A lid for the belt side of a robot's forearm, 300 a year.

- Datum: the wrist's cross axis, x toward the elbow, distances across from the forearm's middle plane.
- It meets a flat casting rim 46 mm from the middle. The rim's half height is 40 mm at x 0, 48 at x 105, 46 at x 160 and 39 at its square end, x 211. Round the wrist it follows a 40 mm radius.
- M3 threads in the rim at (-34.5, 0), (80, ±40.5) and (203, ±32.5).
- Foam gasket between, 1.5 mm free and 1 mm squeezed.
- Underneath, two belt pulleys at x 0 and x 100 stand up to 54.1 mm from the middle and turn at up to 6,000 rpm.
- When the arm folds, the forearm passes between walls 62 mm from its middle plane.
- Splash and dust proof; removed to change the belt.

The cover has only 8 mm between the pulleys at 54.1 and the walls at 62. A 2.5 mm skin whose crown lies 59 mm from the middle leaves 1 to 2 mm over the pulleys and 3 outside. PC-ABS, injection moulded, holds such a thin, curved shape and its flat rim.

The outside continues the forearm's own surface: 59 from the middle at the wrist, falling to 52 at the elbow end, and rounded about the wrist axis.

The five screws sit at the rim. Their recesses open outward through the edge, so a head and key fit although the cover is shallow, and the mould needs no slides. Each recess has a pressed steel limiter, 2.5 long, standing on the casting. It carries the screw's force and sets the 1 mm gasket gap.

The room inside is plain, without ribs, since only the gasket pushes on it.

The part in CadQuery (millimetres):

```python
"""Forearm belt cover."""

import math
import cadquery as cq

FOREARM_LENGTH = 290
DRAFT = math.tan(math.radians(1.3))  # of all links, from their middle plane
COVER_WALL = 2.5
RECESS_WALL = 2  # of a cover, round each screw
GASKET_GAP = 1
LIMITERS = {3: (3.3, 4.5, 2.5, 6.2), 4: (4.4, 6, 4, 7.8)}
LIMITER_TIGHT = 0.04
FORK_GAP = 2  # between a hub and each cheek
ROOT_SECTION = (52, 51.5, 27, 300, 300)
ELBOW_FRONT = -77
FOREARM_ROOT = FOREARM_LENGTH + ELBOW_FRONT - FORK_GAP
FOREARM_ROWS = [(0, 59, 42, 7, 150, 500), (50, 59, 46.5, 9, 170, 450), (105, 58, 50.5, 12, 200, 400), (160, 55.5, 52, 18, 250, 340), (FOREARM_ROOT, *ROOT_SECTION)]
FOREARM_SEAM = 46
FOREARM_SCREWS = [(-34.5, 0, 180), (80, 40.5, 90), (80, -40.5, -90), (203, 32.5, 90), (203, -32.5, -90)]  # x, z, the way its recess opens
HEAD = {3: (5.5, 2.5), 4: (7, 3), 5: (8.5, 4), 6: (10, 5), 8: (13, 6)}  # ISO 4762: head, key


def meeting(a, p, b, q):
    """The point that lies p from a and q from b, left of the way from a to b."""
    span, way = (b - a).Length, (b - a).normalized()
    along = (p * p - q * q + span * span) / (2 * span)
    return a + way * along + cq.Vector(-way.y, way.x) * math.sqrt(p * p - along * along)


def section(x, w, h, corner, flank, top, inset=0.0):
    """A rounded square with crowned sides, across the forearm's axis at x."""
    w, h, corner, flank, top = (v - inset for v in (w, h, corner, flank, top))
    a, b = cq.Vector(w - flank, 0), cq.Vector(0, h - top)
    centre = meeting(a, flank - corner, b, top - corner)
    out, up = (centre - a).normalized(), (centre - b).normalized()
    quarter = [(p.x, p.y) for p in (centre + d * corner for d in (out, (out + up).normalized(), up))]
    half = [*quarter, (0, h), *((-u, v) for u, v in quarter[::-1]), (-w, 0)]
    points = [(s * u, s * v) for s in (1, -1) for u, v in half]
    outline = cq.Workplane("YZ", origin=(x, 0, 0)).moveTo(*points[0])
    for k in range(0, 16, 2):
        outline = outline.threePointArc(points[k + 1], points[(k + 2) % 16])
    return outline.wire().val()


def forearm_skin(inset=0.0):
    """Lofted from the root to the wrist, where the last section swings round the wrist's cross axis."""
    rows = [section(*row, inset) for row in FOREARM_ROWS]
    above = cq.Solid.makeBox(2, 198, 99, cq.Vector(-1, -99, 0))
    upper = cq.Face.makeFromWires(rows[0]).intersect(above).Faces()[0]
    wrist = cq.Solid.revolve(upper, 180, cq.Vector(0, 0, 0), cq.Vector(0, -1, 0))
    return cq.Workplane(obj=cq.Solid.makeLoft(rows)).union(cq.Workplane(obj=wrist))


def side_skin(start, inset=0.0):
    """The skin beyond y = start, with a drafted end at the root."""
    end = lambda y: FOREARM_ROOT + 0.9 - inset - y * DRAFT
    side = (
        cq.Workplane("XY")
        .polyline([(-70, start), (end(start), start), (end(70), 70), (-70, 70)])
        .close()
        .extrude(90, both=True)
    )
    return forearm_skin(inset).intersect(side)


def recess(place, r, z0, open_by=12):
    """A drafted recess round a screw, open toward x of its place by open_by."""
    s = 1 / 8
    c = math.sqrt(1 - s * s)

    def outline(z):
        small = r + z * DRAFT
        big = small + open_by / 8
        return (
            cq.Workplane(place)
            .workplane(offset=z)
            .moveTo(-small * s, small * c)
            .threePointArc((-small, 0), (-small * s, -small * c))
            .lineTo(open_by - big * s, -big * c)
            .threePointArc((open_by + big, 0), (open_by - big * s, big * c))
            .close()
            .val()
        )

    return cq.Workplane(obj=cq.Solid.makeLoft([outline(z0), outline(50)], True))


r = HEAD[3][0] / 2 + 0.6
_, sleeve, length, _ = LIMITERS[3]

outer = side_skin(FOREARM_SEAM + GASKET_GAP)
room = side_skin(42, COVER_WALL)

for x, z, turn in FOREARM_SCREWS:
    way = math.radians(turn)
    place = cq.Plane(origin=(x, FOREARM_SEAM, z), xDir=(math.cos(way), 0, math.sin(way)), normal=(0, 1, 0))
    hole = cq.Workplane(place).workplane(offset=-1).circle((sleeve - LIMITER_TIGHT) / 2).extrude(7)
    outer = outer.cut(recess(place, r, length)).cut(hole)
    room = room.cut(recess(place, r + RECESS_WALL, -2))

result = outer.cut(room).mirror("XZ")
```
